Lowest ring of a floating drum round a robot's base, which feels contact in front and behind. Heights are from the floor, x and y from the robot's axis, y fore and aft.
- It slides 8 mm each way along y on four fixed 8 mm posts at (±72, ±203), between shoulders at 79 and washers at 82.4. The posts also end the stroke.
- The steel floor plate inside it has radius 226 and lies at 70 to 76.
- Two centring springs, bore 6.4, lie along y at x = 0, height 80.5, and press outward at y = ±186.
- Light beams cross 5 mm slots at (100, 175) and (−100, −175), height 87.5. Either must break after 2 mm of travel.
- It carries a shell at (±40, ±203), height 83, screwed from below with M4 button heads, and four M4 studs, 6 long, at (±190, ±110), height 86.
- Free height: 56 to 83 at the skin.
- 1,000 a year; wiped with disinfectant.

One ABS moulding can hold skin, slides and flags together, so nothing needs adjusting between them. The skin is a 3 mm wall from 57 to 82, flaring to radius 244 at its foot. Inside it clears the floor plate by about 3 mm at full stroke.

Two flat tongues, 3 mm thick, lie between the posts' shoulders and washers with 0.4 of play. Their slots are 24 long, which is 8 mm each way round an 8 mm post. At −x they are 8.4 wide and guide; at +x they are 9.4, because ABS grows and shrinks more than the steel plate and would bind.

A 5 mm peg on each tongue enters its spring. The flags are 2.5 thick and 17 high, so that the beam crosses at half height. Their ends stand 2 mm short of it at the foot, but 1° of draft makes that 2.15 at the beam, which so breaks 0.15 late: lengthen the flags by 0.15 at that end before the mould is cut. Low pads carry the shell; four ears have bosses bored 5 mm for threaded inserts. The ring is gated at two points and painted.

The model, in CadQuery:

```python
"""Bumper."""

import math
import cadquery as cq

BUMPER_Z, BUMPER_TOP, BUMPER_WALL = 57, 82, 3
BASE_R = 250
BUMPER = [(244, BUMPER_Z), (243.7, 63, 15), (239, BUMPER_TOP, 2), (233, BUMPER_TOP)]
BUMPER_TRAVEL = 8
TONGUE_Y = 186
FLAG_W = 2.5
FLAG_L = 9
FLAG_H = 17
GUIDE_X = 72
GUIDE_Y = 203
GUIDE_D = 8
GUIDE_SLOT_W, FREE_SLOT_W = GUIDE_D + 0.4, GUIDE_D + 1.4  # one side's slots guide; the other's let the plastic grow and shrink on the steel floor
TUB_SCREW_X = 40
EAR_W = 15
TUB_Z = 83
DECK_TOP = 186
COLLAR_SCREW, COLLAR_PILLAR_H = (190, 110), 100  # it stands on four pillars on the bumper
BARRIER_X = 100
CLEAR = {3: 3.4, 4: 4.5, 5: 5.5, 6: 6.6}  # clearance holes, ISO 273


def corners_of(x, y):
    return [(-x, -y), (x, -y), (x, y), (-x, y)]


def outline(corners):
    """A sketch through corners (x, y) or (x, y, blend radius)."""
    points = [c[:2] for c in corners]
    sketch = cq.Sketch().polygon(points + points[:1])
    for x, y, *blend in corners:
        if blend and blend[0] > 0:
            sketch = sketch.reset().vertices(cq.selectors.NearestToPointSelector((x, y, 0))).fillet(blend[0])
    return sketch.reset()


def inset(corners, depth, least=0.5):
    """The same run of corners, moved to its left by depth."""
    ways = [(cq.Vector(*b[:2]) - cq.Vector(*a[:2])).normalized() for a, b in zip(corners, corners[1:])]
    moved = []
    for corner, a, b in zip(corners, [ways[0], *ways], [*ways, ways[-1]]):
        spot = cq.Vector(*corner[:2]) + cq.Vector(-a.y - b.y, a.x + b.x) * (depth / (1 + a.dot(b)))
        blend = max(corner[2] - math.copysign(1, a.cross(b).z) * depth, least) if len(corner) > 2 else 0
        moved.append((spot.x, spot.y, blend))
    return moved


def wall_line(corners, depth, least=0.5):
    """The inside of a shell's wall, with no blend under least: an upright end keeps its height, so that rims are flat."""
    line = inset(corners, depth, least)
    for end, near in ((0, 1), (-1, -2)):
        run, rise = (corners[near][k] - corners[end][k] for k in (0, 1))
        if abs(rise) > abs(run):
            line[end] = (line[end][0] + (corners[end][1] - line[end][1]) * run / rise, corners[end][1])
    return line


def turned(corners):
    return cq.Workplane("XZ").placeSketch(outline(corners)).revolve(360, (0, 0, 0), (0, 1, 0))


def shell(corners, wall, least=0.5):
    return turned(corners + wall_line(corners, wall, least)[::-1])


GUIDE_SPOTS = corners_of(GUIDE_X, GUIDE_Y)
TUB_SPOTS = corners_of(TUB_SCREW_X, GUIDE_Y)
COLLAR_SPOTS, COLLAR_PILLAR_Z = corners_of(*COLLAR_SCREW), DECK_TOP - COLLAR_PILLAR_H

under = BUMPER_TOP - BUMPER_WALL
rim_r = BUMPER[-1][0] + 2

# two tongues with guide slots and spring pegs, and four ears
tongues = (
    cq.Workplane("XY", origin=(0, 0, under))
    .circle(rim_r)
    .extrude(BUMPER_WALL)
    .cut(cq.Workplane("XY", origin=(0, 0, under)).rect(2 * BASE_R, 2 * TONGUE_Y).extrude(BUMPER_WALL))
)
pegs = (
    cq.Workplane("XY", origin=(0, 0, under))
    .pushPoints([(0, TONGUE_Y), (0, -TONGUE_Y)])
    .rect(5, 12)
    .extrude(BUMPER_WALL)
    .edges("|Z")
    .fillet(1.5)
)
tongues = tongues.union(pegs)
for x, y in GUIDE_SPOTS:
    slot = (
        cq.Workplane("XY", origin=(x, y, under))
        .slot2D(2 * BUMPER_TRAVEL + GUIDE_D, GUIDE_SLOT_W if x < 0 else FREE_SLOT_W, 90)
        .extrude(BUMPER_WALL)
    )
    tongues = tongues.cut(slot)

bumper = shell(BUMPER, BUMPER_WALL).union(tongues)
for x, y in COLLAR_SPOTS:
    reach = rim_r - math.hypot(x, y)
    ear = (
        cq.Workplane(cq.Plane(origin=(x, y, under), xDir=(x, y, 0), normal=(0, 0, 1)))
        .circle(EAR_W / 2)
        .extrude(BUMPER_WALL)
        .moveTo(reach / 2, 0)
        .rect(reach, EAR_W)
        .extrude(BUMPER_WALL)
    )
    bumper = bumper.union(ear)

# flags for the light barriers
flags = (
    cq.Workplane("XY", origin=(0, 0, under))
    .pushPoints([(BARRIER_X, TONGUE_Y), (-BARRIER_X, -TONGUE_Y)])
    .rect(FLAG_W, 2 * FLAG_L)
    .extrude(FLAG_H, taper=1)
)
bumper = bumper.union(flags)

for spots, top, bore in ((TUB_SPOTS, TUB_Z, CLEAR[4]), (COLLAR_SPOTS, COLLAR_PILLAR_Z, 5)):  # pads for the tub, bosses for the collar's pillars
    for x, y in spots:
        pad = cq.Solid.makeCone(5.2, 5, top - BUMPER_TOP, pnt=cq.Vector(x, y, BUMPER_TOP))
        bumper = bumper.union(cq.Workplane(obj=pad))
    bores = cq.Workplane("XY", origin=(0, 0, under)).pushPoints(spots).circle(bore / 2).extrude(top - under)
    bumper = bumper.cut(bores)

result = bumper
```
